- Closes the rear of a small humanoid robot's torso and carries its main switch. 200 a year.
- Datum: midway between the hip axes; x left, y back, z up, in mm.
- Chest rim at y 24: 129 wide, z 12.5 to 92.5, corner radii 20 below and 24 above. Bosses for 2.9 thread-forming screws at x ±52.5, z 25 and x ±51, z 82.5.
- Battery pack, 35 × 18, ends at y 46, centred on x 0, z 29.4. Its plug ends there too, at x 13.5, z 66.5. Fingers must reach both.
- A separate door needs an opening 72 wide, z 20 to 84, in a 2.5 wall at y 52. It hooks behind the lower edge and takes an M3 screw at x 0, z 83.
- Snap-in switch facing down at x 37.5, y 38.5: cut-out 19.4 × 13 in a 2 panel.
- Five leads a leg go down at x ±22.6, y 30 to 37.
- A loose balance plug, 12.3 × 5.7, needs parking.
- Indoor use, knocks.

This is a shell with many small duties and little load, so one PETG print with 2.5 mm walls does it. It prints on its flat back with the open side up, and widens from 82 mm there to the chest's 129 mm at the rim. The sides leave the bed almost level and lean more than 45° from upright over their lowest 7 mm, so they are printed on supports there.

Four posts carry the screws. Each screw clamps a 3 mm seat near the rim, so a 9.5 mm screw is enough although the cover is 28 mm deep. The driver goes down a 6.4 mm bore that opens toward the corner. Two lips enter the chest and line up the sides.

The opening is interrupted at the top by an 11 mm lug, which holds a threaded insert for the door's screw, since that screw is undone at every battery change. The switch sits in a 5 mm pad, relieved behind so that its snaps find a 2 mm edge. Two notches in the floor pass the leg leads, and a 4 mm deep cup parks the balance plug.

CAD program (FreeCAD, mm):

```python
"""Back cover."""

import math
import FreeCAD as App
import Part
from FreeCAD import Vector

INSERT_D = 4
INSERT_L = 3
LARGE_CLEAR = 3.3
SHOULDER_Z = 67.5
SLIDE = 0.3
CHEST_W, CHEST_BOTTOM, CHEST_TOP, CHEST_R, WALL = 129, 12.5, 92.5, (20, 24), 2.5
SEAM_Y, BACK_FULL, BACK_Y = 24, 24.5, 52
BACK_FLAT = (82, 14, 88, (6, 8))
LEG_NOTCH = (22.6, 6, 37.4)  # in the back cover's floor, for a leg's leads: middle, width, end
HATCH, HATCH_Z, HATCH_LUG = (72, 64, 3), 20, 11  # width, height, corner radius; lower edge; width of the lug for the door's screw
DOOR_SCREW_Z = 83
BATTERY_Z = 20.4
SLEEVE_WALL = 1.8
BALANCE_PLUG = (12.3, 5.7, 7.75)
BALANCE_AT = (-29.5, 42, 16.5)
CUP_WALL = 1.2
CUP_DEPTH = 4
COVER_SCREWS, BOSS_D = [(s * x, z) for s in (-1, 1) for x, z in ((52.5, 25), (51, 82.5))], 8
POST_D, POST_BORE, POST_SEAT, POST_OPEN = 9.5, 6.4, 3, 36
SWITCH_AT = (37.5, 38.5)
SWITCH_CUT = (19.4, 13)
SWITCH_RIM = (21, 15, 2)
SWITCH_DEPTH = 12.5
SWITCH_PAD = 0.3
FRAME_FOOT = BATTERY_Z - SLEEVE_WALL
Y = Vector(0, 1, 0)


def block(x0, x1, y0, y1, z0, z1):
    return Part.makeBox(abs(x1 - x0), abs(y1 - y0), abs(z1 - z0), Vector(min(x0, x1), min(y0, y1), min(z0, z1)))


def centred_block(x, y, width, depth, z0, z1):
    return block(x - width / 2, x + width / 2, y - depth / 2, y + depth / 2, z0, z1)


def rounded_wire(at, u0, u1, v0, v1, radii):
    """A rectangle with its lower and upper corners rounded; at(u, v) gives the point in space."""
    low, high = radii
    k = 1 - math.sqrt(0.5)

    def line(p, q):
        return Part.LineSegment(at(*p), at(*q)).toShape()

    def arc(p, q, r):
        return Part.Arc(at(*p), at(*q), at(*r)).toShape()

    return Part.Wire([
        line((u0 + low, v0), (u1 - low, v0)),
        arc((u1 - low, v0), (u1 - k * low, v0 + k * low), (u1, v0 + low)),
        line((u1, v0 + low), (u1, v1 - high)),
        arc((u1, v1 - high), (u1 - k * high, v1 - k * high), (u1 - high, v1)),
        line((u1 - high, v1), (u0 + high, v1)),
        arc((u0 + high, v1), (u0 + k * high, v1 - k * high), (u0, v1 - high)),
        line((u0, v1 - high), (u0, v0 + low)),
        arc((u0, v0 + low), (u0 + k * low, v0 + k * low), (u0 + low, v0)),
    ])


def rounded_block(x, y, width, depth, radius, z0, z1):
    """An upright block with rounded corners, centred on x, y."""
    wire = rounded_wire(lambda u, v: Vector(u, v, z0), x - width / 2, x + width / 2, y - depth / 2, y + depth / 2, (radius, radius))
    return Part.Face(wire).extrude(Vector(0, 0, z1 - z0))


def slot(x, z, angle, length, width, y0, y1, round_start=True):
    """A slot along Y that runs from x, z at this angle; its start is round or cut off square."""
    c, s, r = math.cos(math.radians(angle)), math.sin(math.radians(angle)), width / 2

    def at(u, v):
        return Vector(x + u * c - v * s, y0, z + u * s + v * c)

    if round_start:
        start = Part.Arc(at(0, r), at(-r, 0), at(0, -r))
    else:
        start = Part.LineSegment(at(0, r), at(0, -r))
    wire = Part.Wire([
        Part.LineSegment(at(0, -r), at(length, -r)).toShape(),
        Part.Arc(at(length, -r), at(length + r, 0), at(length, r)).toShape(),
        Part.LineSegment(at(length, r), at(0, r)).toShape(),
        start.toShape(),
    ])
    return Part.Face(wire).extrude(Y * (y1 - y0))


def torso_section(y, width, bottom, top, radii):
    return rounded_wire(lambda u, v: Vector(u, y, v), -width / 2, width / 2, bottom, top, radii)


def tub(flat, end, full, inset=0, past=0):
    """One half of the torso, from its flat end to the seam; with an inset, the room inside."""
    way = math.copysign(1, full - end)
    sections = []
    for step in range(13):
        t = step / 12
        wide, high = math.sin(t * math.pi / 2), 1 - (1 - t) ** 3
        y = end + way * inset + (full - end - way * inset) * (1 - math.cos(t * math.pi / 2))
        sections.append(torso_section(
            y, flat[0] + (CHEST_W - 2 * inset - flat[0]) * wide,
            flat[1] + inset + (CHEST_BOTTOM - flat[1]) * high, flat[2] + (CHEST_TOP - inset - flat[2]) * high,
            [r0 + (r1 - inset - r0) * wide for r0, r1 in zip(flat[3], CHEST_R)]))
    half = Part.makeLoft(sections, True, False, False, 8)
    rim = Part.Face(sections[-1]).extrude(Y * (way * (abs(SEAM_Y - full) + past)))
    return half.fuse(rim).removeSplitter()


INTO_CORNERS = [(x, z, math.degrees(math.atan2(math.copysign(1, z - SHOULDER_Z), math.copysign(1, x)))) for x, z in COVER_SCREWS]
SWITCH_SEAT = CHEST_BOTTOM - SWITCH_PAD
DOOR_INSERT_AT = Vector(0, BACK_Y - 2 * INSERT_L, DOOR_SCREW_Z)

# Carries the switch, which faces down, and the battery door
pad = (SWITCH_RIM[0] + 3, SWITCH_RIM[1] + 2.5, 5)
room = tub(BACK_FLAT, BACK_Y, BACK_FULL, WALL, 1)
room = room.cut(block(SWITCH_AT[0] - pad[0] / 2, SWITCH_AT[0] + pad[0] / 2, SWITCH_AT[1], BACK_Y, 0, SWITCH_SEAT + pad[2]))  # the switch's pad runs into the back wall
for x, z, angle in INTO_CORNERS:
    room = room.cut(slot(x, z, angle, 12, POST_D, SEAM_Y - 2, BACK_Y))
room = room.cut(Part.makeCylinder(BOSS_D / 2 + 0.5, 2 * INSERT_L, DOOR_INSERT_AT, Y))
room = room.cut(rounded_block(
    BALANCE_AT[0], BALANCE_AT[1], BALANCE_PLUG[0] + 2 * (SLIDE + CUP_WALL), BALANCE_PLUG[1] + 2 * (SLIDE + CUP_WALL), 1,
    CUP_DEPTH, BALANCE_AT[2] + CUP_DEPTH))

cover = tub(BACK_FLAT, BACK_Y, BACK_FULL).cut(room)
added = []
for s in (-1, 1):  # lips that enter the chest
    added.append(block(s * (CHEST_W / 2 - WALL - SLIDE), s * (CHEST_W / 2 - WALL - 2), SEAM_Y - 2, SEAM_Y + 1, 36, 66))
    added.append(block(s * (CHEST_W / 2 - 1.5), s * (CHEST_W / 2 - WALL - 2), SEAM_Y, SEAM_Y + 4, 36, 66))
added.append(rounded_block(*SWITCH_AT, *pad[:2], 2.5, SWITCH_SEAT, SWITCH_SEAT + pad[2]))
cover = cover.multiFuse(added).removeSplitter()

cover = cover.cut(centred_block(*SWITCH_AT, SWITCH_CUT[0] + 2.2, SWITCH_CUT[1] + 0.6, SWITCH_SEAT + 2, SWITCH_SEAT + 2 + SWITCH_DEPTH))
cover = cover.cut(centred_block(*SWITCH_AT, *SWITCH_CUT, SWITCH_SEAT + 2 - 5, SWITCH_SEAT + 2 + 5))
cover = cover.cut(centred_block(
    BALANCE_AT[0], BALANCE_AT[1], BALANCE_PLUG[0] + 2 * SLIDE, BALANCE_PLUG[1] + 2 * SLIDE,
    BALANCE_AT[2], BALANCE_AT[2] + CUP_DEPTH))
for s in (-1, 1):
    cover = cover.cut(rounded_block(s * LEG_NOTCH[0], SEAM_Y, LEG_NOTCH[1], 2 * (LEG_NOTCH[2] - SEAM_Y), 1.5, 0, FRAME_FOOT))

hatch_wire = rounded_wire(
    lambda u, v: Vector(u, BACK_Y, v), -HATCH[0] / 2, HATCH[0] / 2, HATCH_Z, HATCH_Z + HATCH[1], (HATCH[2], HATCH[2]))
hatch = Part.Face(hatch_wire).extrude(Y * -WALL)
hatch = hatch.cut(slot(0, DOOR_SCREW_Z, 90, HATCH_LUG, HATCH_LUG, BACK_Y - WALL - 1, BACK_Y + 1))
cover = cover.cut(hatch)
cover = cover.cut(Part.makeCylinder(INSERT_D / 2, 2 * INSERT_L, DOOR_INSERT_AT, Y))

for x, z in COVER_SCREWS:
    cover = cover.cut(Part.makeCylinder(LARGE_CLEAR / 2, POST_SEAT, Vector(x, SEAM_Y, z), Y))
    cover = cover.cut(Part.makeCylinder(POST_BORE / 2, BACK_Y, Vector(x, SEAM_Y + POST_SEAT, z), Y))
for x, z, angle in INTO_CORNERS:  # the screw wells open toward the corners
    cover = cover.cut(slot(x, z, angle, 12, POST_BORE, POST_OPEN, BACK_Y, round_start=False))

result = cover
Part.show(result)
```
